Inside an elbow plug at 16.2 kV, the air round the cable lug must not discharge, and the plug must latch on its bushing. One part does both; 100,000 are needed a year. Take the crossing of cable axis (down) and probe axis (forward) as datum. The lug is 18 mm across, with flats 6.3 mm either side of the cable axis, and reaches from 10 mm above to 70 mm below; it is pushed up from below on the cable, through a 19 mm bore that must grip the cable's insulation, 20.45 to 26.92 mm across. A 12.7 mm probe seats on the front flat. The bushing's nose comes to 21 mm from the datum and has a latch groove at 41.6 mm; the socket there is 38.4 mm across, relaxed. An earthed wall surrounds everything: 22.8 mm behind, 22.4 mm in radius round the leg, and 25 to 32 mm round the head. Behind the leg, 54 mm down, a test electrode 20 mm across, which its cap earths, comes to 21.7 mm from the cable axis. Insulating rubber fills the space between and needs about 7 mm.

If the part conducts and touches both lug and probe, the air inside lies at one potential. I use conductive EPDM, injected round two cores that meet at the bend. The probe's hole is 12.1 mm, so the rubber grips the 12.7 mm rod, and it is relieved round the seat to keep rubber out of the joint.

The leg is 30 mm outside and ends 88 mm down, 18 mm past the lug. This leaves 7.4 mm to the earthed wall; behind the head there are 7.3 mm. The test electrode comes closest: 6.7 mm, with nothing to spare. Both open ends are rounded and curl away from cable and bushing, because a sharp live edge would crowd the field.

A flat inside the pocket turns the lug so that its thread faces the probe.

The latch is a rounded ring, 34.4 mm across, 2 mm proud of the socket. Its front ramp is shallower than its back, so it goes on more easily than it comes off. Behind it the bore is 39.4 mm, so the ring stretches by 15% as it strips off the core.

The model, in build123d:

```python
"""Conductive insert."""

from functools import cache
from build123d import *

AXIS_HEIGHT = 191
WALL = 2
LEG_BLEND = 5
FLARE_R = 14.2
FLARE_Z = -177
BEAD_T = 3.2
CUFF_BORE_R = 33.3
CUFF_SEAL_R = 32.7
MOUTH_X = 136.6
SHOULDER_X, MOAT_R, MOAT_DEPTH = 124.3, 28.3, 2
LIP_X, LIP_R, LIP_T = 127.3, 23.8, 1.5  # in the insulating rubber, beyond this part
THROAT_X, THROAT_R = 56.5, 19.2
LOCK_X, LOCK_R, LOCK_ROUND, LOCK_RAMP_X = 41.1, 16.4, 2.5, 45.5  # locking ring, before its crest is rounded
RECESS_X0, RECESS_X1, RECESS_R = 35.7, 38.3, 19.7  # takes the bead of the bushing's nose
NOSE_X, NOSE_R, FLOOR_X, FLOOR_R = 29, 13, 21, 11.2
SEAT_R, SEAT_L = 7.2, 2  # keeps the rubber clear of the probe's seat on the lug
BORE_R, ENTRY_R, POCKET_Z = 9.5, 14, 5.5
SCREEN_R, SCREEN_Z, SCREEN_RAMP = 10.25, -164, 4  # a step in the cable's bore, below this part
INSERT_LEG_R, INSERT_TAPER_Z, INSERT_END_Z, INSERT_END_R = 15, -72, -88, 13
CURL_R, CURL_SINK = 1.5, 0.1  # the insert's ends curl away from cable and bushing
INSERT_BACK_X, INSERT_BACK_R, INSERT_ROUND = -15.5, 16.5, 13
INSERT_HEAD_X, INSERT_HEAD_R = 38, 23
GRIP = 0.3  # stretch a side of the insert on the probe
LUG_D = 18
LUG_TOP = 10
LUG_CHAMFER = 1
FLAT_X, FLAT_Z = 6.3, -9
ROD_D = IN / 2


def outline(*corners, plane=Plane.XZ):
    """A sketch through the corners (u, v), or (u, v, radius) where they are rounded."""
    with BuildSketch(plane) as s:
        with BuildLine():
            Polyline(*[c[:2] for c in corners], close=True)
        make_face()
        for u, v, *radius in corners:
            if radius:
                fillet(s.vertices().sort_by_distance((u, v, 0))[0], *radius)
    return s.sketch


def crossings(part):
    """The edges along which round bodies run into each other."""
    return part.edges().filter_by(GeomType.BSPLINE)


@cache
def insert_outside():
    throat, curl_x = THROAT_R - CURL_SINK, THROAT_X - 2 * CURL_R
    bore, curl_z = BORE_R - CURL_SINK, INSERT_END_Z + 2 * CURL_R
    with BuildPart() as p:
        revolve(outline((INSERT_BACK_X, 0), (INSERT_BACK_X, INSERT_BACK_R, INSERT_ROUND), (INSERT_HEAD_X, INSERT_HEAD_R, 20),
                        (THROAT_X, INSERT_HEAD_R, 2.3), (THROAT_X, throat, CURL_R), (curl_x, throat), (curl_x, 0)), Axis.X)
        revolve(outline((0, 0), (INSERT_LEG_R, 0), (INSERT_LEG_R, INSERT_TAPER_Z, 20), (INSERT_END_R, INSERT_END_Z, 2.3),
                        (bore, INSERT_END_Z, CURL_R), (bore, curl_z), (0, curl_z)))
        fillet(crossings(p), LEG_BLEND)
    return p.part


def socket():
    """The room for the bushing: probe hole, nose and locking ring; all that follows THROAT_X lies beyond this part."""
    hole_r, moat_x = ROD_D / 2 - GRIP, SHOULDER_X - MOAT_DEPTH
    with BuildPart() as p:
        revolve(outline((FLAT_X, 0), (FLAT_X, SEAT_R), (FLAT_X + SEAT_L, SEAT_R), (FLAT_X + 2 * SEAT_L, hole_r),
                        (FLOOR_X, hole_r, 1), (FLOOR_X, FLOOR_R, 2), (NOSE_X, NOSE_R, 8),
                        (RECESS_X0, RECESS_R, 2), (RECESS_X1, RECESS_R, 2), (LOCK_X, LOCK_R, LOCK_ROUND),
                        (LOCK_RAMP_X, THROAT_R, 2), (THROAT_X, THROAT_R), (LIP_X, LIP_R, 0.6),
                        (LIP_X, LIP_R + LIP_T, 0.6), (moat_x, LIP_R + LIP_T, 0.6), (moat_x, MOAT_R, 0.6),
                        (SHOULDER_X, MOAT_R, 0.6), (SHOULDER_X, CUFF_BORE_R, 1), (MOUTH_X - 3, CUFF_SEAL_R, 5),
                        (MOUTH_X, CUFF_BORE_R), (MOUTH_X, 0), plane=Plane.XY), Axis.X)
    return p.part


def cable_bore():
    with BuildPart() as p:
        revolve(outline((0, LUG_TOP), (LUG_D / 2, LUG_TOP, LUG_CHAMFER), (LUG_D / 2, POCKET_Z), (BORE_R, POCKET_Z - 2),
                        (BORE_R, SCREEN_Z + SCREEN_RAMP), (SCREEN_R, SCREEN_Z), (SCREEN_R, FLARE_Z, 10),
                        (FLARE_R - WALL, BEAD_T - AXIS_HEIGHT, 6), (ENTRY_R, -AXIS_HEIGHT), (0, -AXIS_HEIGHT)))
        # a flat keys the lug with its thread toward the probe
        extrude(outline((BORE_R + 1, FLAT_Z - 0.5), (FLAT_X, FLAT_Z + 2), (FLAT_X, LUG_TOP), (BORE_R + 1, LUG_TOP)),
                BORE_R, both=True, mode=Mode.SUBTRACT)
    return p.part


with BuildPart() as p:
    add(insert_outside())
    for room in (socket(), cable_bore()):
        add(room, mode=Mode.SUBTRACT)

result = p.part
```
